If an electric press cylinder overruns its home position, something soft must stop the ball nut. The stop sits on a steel boss, 37 mm outside with a 25 mm bore, and a 20 mm screw turns through its middle. At home the nut's flat face is 11 mm above the boss, and the part should not be touched in normal running. Six screw heads, each 10 mm across and 6 mm high, hang from that face on a 47 mm circle; the steel round the boss lies 2 mm below the boss's face. The rod may bring 1,000 kg at 83 mm/s, which is 3.4 J, and the turning drive brings about 11 J more. Some grease gets there. Make 300 a year.

The ring has to fit between the turning screw and the screw heads, whose inner edges lie on a 37 mm circle. I make it 36 mm outside and 29 inside, which leaves 0.5 mm to the heads and 4.5 mm to the screw.

At 8 mm high it stands 3 mm short of the nut's home position. Heads that pass beside the boss reach steel with the nut's face 4 mm above it, which leaves the ring 4 mm to give, half its height. But the boss is as wide as the circle inside the heads, so a head slightly out of place lands on its rim when the ring has given only 2 mm. I ask the boss's designer to turn it down to 36 mm, which clears the heads by 0.5 mm. The ring also bulges as it gives. With a 23 mm bore, its 6.5 mm wall would be 13 mm thick at half its height, and the screw and the heads leave 8.5 mm, so the ring would press on the turning screw. With the 29 mm bore the wall is 3.5 mm, and grows to 7 mm. The heads stop the ring's outside after 0.5 mm, so most of the growth may go inward: at half its height the ring covers twice its area, and even if it were held to 37 mm all round, its bore would close on average only to 21.4 mm, 0.7 mm off the screw. That leaves about 60% of the rubber that a 23 mm bore would. The stop at full speed is to be tested, and must show that the thinner ring takes the 14 J before the heads reach steel, and that its bore, which closes most at mid-height, stays off the screw.

Polyurethane of 90 Shore A stands grease and repeated knocks. For this number a mould isn't worth buying; the ring is turned from tube, with plain flat faces, one of which is bonded to the boss.

The model, in CadQuery, is of the ring alone, without the boss:

```python
"""Rear buffer."""

import cadquery as cq

REAR_BUFFER = (36, 29)  # the bore leaves the ring room to bulge toward the screw
REAR_BUFFER_T = 8

outside, inside = REAR_BUFFER
buffer = cq.Workplane("XY").circle(outside / 2).circle(inside / 2).extrude(REAR_BUFFER_T)

result = buffer
```
